Three slot-type light sensors tell a linear axis where its carriage is. This piece rides on the carriage and interrupts their beams. X is from the carriage's middle, Z from the wall.

- Fixing: two M3 screws 18 mm apart at Z 43, on spacers that hold it 6 mm off the carriage.
- Sensor slots: 5 mm wide, from 4.75 to 9.75 mm off the carriage's side; floor at Z 23, fork tips at Z 31.
- Sensor plugs and screw heads in its path reach Z 23.7.
- At each end of the stroke the limit sensor's centre is 9 mm from the carriage's middle. It must trip 2 mm later.
- Tooling across the front of the carriage, from Z 62 outward.
- It carries no load but must survive a brush with a sleeve.
- Needed: 500 a year.

A flat plate can do all of this, so I laser-cut it from 2 mm mild steel and zinc it, with no bends to hold in tolerance.

On its spacers the plate lies 6 to 8 mm off the carriage. That leaves 1.25 mm to one side of the slot and 1.75 mm to the other.

The vane is 14 mm wide. Its edge is then 7 mm from the middle, and it reaches a limit sensor's centre 2 mm after the stroke ends. It reaches in toward the wall to Z 25.5: 5.5 mm into the fork, and 1.8 mm clear of the plugs and screw heads that it passes.

Above Z 36, 5 mm clear of the fork tips, the plate widens to 28 mm to take the two 3.4 mm screw holes. Corners are rounded to 1.5 mm for hands and sleeves.

The model, in build123d:

```python
"""Flag, drawn flat: Y here is the brief's Z, from the wall, and Z here runs through the plate, from the spacers outward."""

from build123d import *

CLEAR = {3: 3.4, 4: 4.5, 5: 5.5}
FLAG_HOLES = 18
FLAG_HOLE_Z = 43
FLAG_L, FLAG_T, FLAG_R, FLAG_TOP = 28, 2, 1.5, 48.5
VANE_L, VANE_Z = 14, (25.5, 36)     # the part of the flag that passes the forks


def outline(points):
    """A face through corners (x, y) or (x, y, radius)."""
    with BuildSketch() as sketch:
        with BuildLine():
            Polyline(*[p[:2] for p in points], close=True)
        make_face()
        for x, y, radius in (p for p in points if len(p) > 2):
            fillet(sketch.vertices().sort_by_distance((x, y, 0))[0], radius)
    return sketch.sketch


def both_sides(half):
    """The corners of a symmetric outline from those of its right half."""
    return [*half, *[(-p[0], *p[1:]) for p in reversed(half)]]


def flag_outline():
    """Wide where it is screwed to the carriage, narrow where it runs through the forks."""
    r = FLAG_R
    return outline(both_sides([(VANE_L / 2, VANE_Z[0], r), (VANE_L / 2, VANE_Z[1], r), (FLAG_L / 2, VANE_Z[1], r), (FLAG_L / 2, FLAG_TOP, r)]))


with BuildPart() as flag:
    with BuildSketch():
        add(flag_outline())
        with Locations((0, FLAG_HOLE_Z)):
            with GridLocations(FLAG_HOLES, 0, 2, 1):
                Circle(CLEAR[3] / 2, mode=Mode.SUBTRACT)
    extrude(amount=FLAG_T)

result = flag.part
```
